Two arms, 24 a year, join a vacuum hub's lid of about 600 N to its hinge pins, let it swing up 70° and stop it there. From the axis of the 12 mm pin, the lid's top lies 10 mm higher and begins 73 mm back, with M8 threads 99 and 234 mm back; the hinge block has cheeks 37 mm apart and a base 28 mm below the pin, on which the arm must land, and the shut lid must be free to sink 1.1 mm as vacuum squeezes its seal. A gas spring pulls the lid up and away with 2100 N, so each pin presses its arm down with (2100 x 0.80 - 600) / 2 = 540 N and toward the lid with 2100 x 0.60 / 2 = 630 N; a sling's shackle with a 10 mm pin must also find a hold for craning the lid.

The pin's hole is a slot, 12.05 mm wide with 1.1 mm of upright play. In a round hole the hinge side would hang on the pins while vacuum drew down the rest of the lid.

The arm is milled from 304, which needs no coat that the pin could wear off. A strap 12 mm thick and 36.8 mm wide lies on the lid and leaves 0.1 mm at each cheek. Its weakest section is at the lid's edge. With the lid about two thirds open, the pin's resultant of 830 N stands square to the strap, and 830 N x 73 mm / 883 mm³ = 69 MPa. From there it deepens into the knuckle round the pin.

A flat heel on the knuckle lands squarely on the block's base at 70°, so that the hinge needs no separate stop. Its face lies 28.38 mm from the slot's upper centre, though the base is only 28 mm below the pin: the spring holds the pin 1.1 mm lower in the slot, which lifts the heel by 1.1 mm x sin 20° = 0.38 mm at 70°. With its face at 28 mm, it would land on its edge at about 72°.

An eye with an 11 mm hole rises from the strap for the shackle. It is 12 mm thick, in the middle of the strap and down to the strap's top: a shackle with a 10 mm pin opens less than 20 mm, and would not go over the strap's full 36.8 mm. The hole's middle lies 14 mm above the strap, so that the shackle's ends, about 10 mm in radius, clear it by 4 mm; at 4 mm above, they would run into it. Outline, slot and the eye's hole are all cut from one side; the eye's flanks are milled from above, like the screw holes.

CAD program (CadQuery, mm):

```python
"""Hinge arm. About its pin. The heel lands on the block when the lid is open; the eye takes a sling's shackle."""

from math import cos, radians, sin
import cadquery as cq

CLEAR = {4: 4.5, 5: 5.5, 6: 6.6, 8: 9, 10: 11}
LID_T = 48
HINGE_Z = 38
HINGE_BASE = 10
HINGE_PIN = 12
LID_OPEN = 70
HINGE_FLOAT = 1.1  # the lid lies level on its unsqueezed O-ring, and vacuum draws it down
ARM_SCREWS = (-234, -99)
ARM_EYE = -172
EYE_T = 12  # goes between the shackle's ends


def turn(point, angle):
    c, s = cos(radians(angle)), sin(radians(angle))
    return point[0] * c - point[1] * s, point[0] * s + point[1] * c


under = LID_T - HINGE_Z
drop = HINGE_Z - HINGE_BASE + HINGE_FLOAT * cos(radians(LID_OPEN))  # the spring holds the pin at the slot's lower end
heel = [(*turn((drop, v), LID_OPEN - 90), 0) for v in (0, 12)]
eye = [(26, 12, 8), (14, 40, 12), (-14, 40, 12), (-26, 12, 8)]

# (x, z, corner radius)
outline = [
    (-254, under, 0),
    (-68, under, 10),
    (-38, -20, 10),
    (12, -20, 8),
    *heel,
    (20, under + 12, 10),
    *[(x + ARM_EYE, z + under, r) for x, z, r in eye],
    (-254, under + 12, 4),
]

part = (
    cq.Workplane("XZ", origin=(0, 18.4, 0))
    .polyline([(x, z) for x, z, r in outline])
    .close()
    .extrude(2 * 18.4)
)
for x, z, r in outline:
    if r:
        part = part.edges("|Y").edges(cq.selectors.NearestToPointSelector((x, 0, z))).fillet(r)

pin_slot = (
    cq.Workplane("XZ")
    .center(0, -HINGE_FLOAT / 2)
    .slot2D(HINGE_FLOAT + HINGE_PIN + 0.05, HINGE_PIN + 0.05, 90)
    .extrude(19, both=True)
)
eye_hole = cq.Workplane("XZ").center(ARM_EYE, under + 26).circle(11 / 2).extrude(19, both=True)
eye_flanks = (
    cq.Workplane("XY", origin=(ARM_EYE, 0, under + 12))
    .pushPoints([(0, side * (EYE_T / 2 + 10)) for side in (1, -1)])
    .rect(70, 20)
    .extrude(30)
)
screw_holes = (
    cq.Workplane("XY")
    .pushPoints([(x, 0) for x in ARM_SCREWS])
    .circle(CLEAR[8] / 2)
    .extrude(30)
)

result = part.cut(eye_flanks).cut(pin_slot).cut(eye_hole).cut(screw_holes)
```
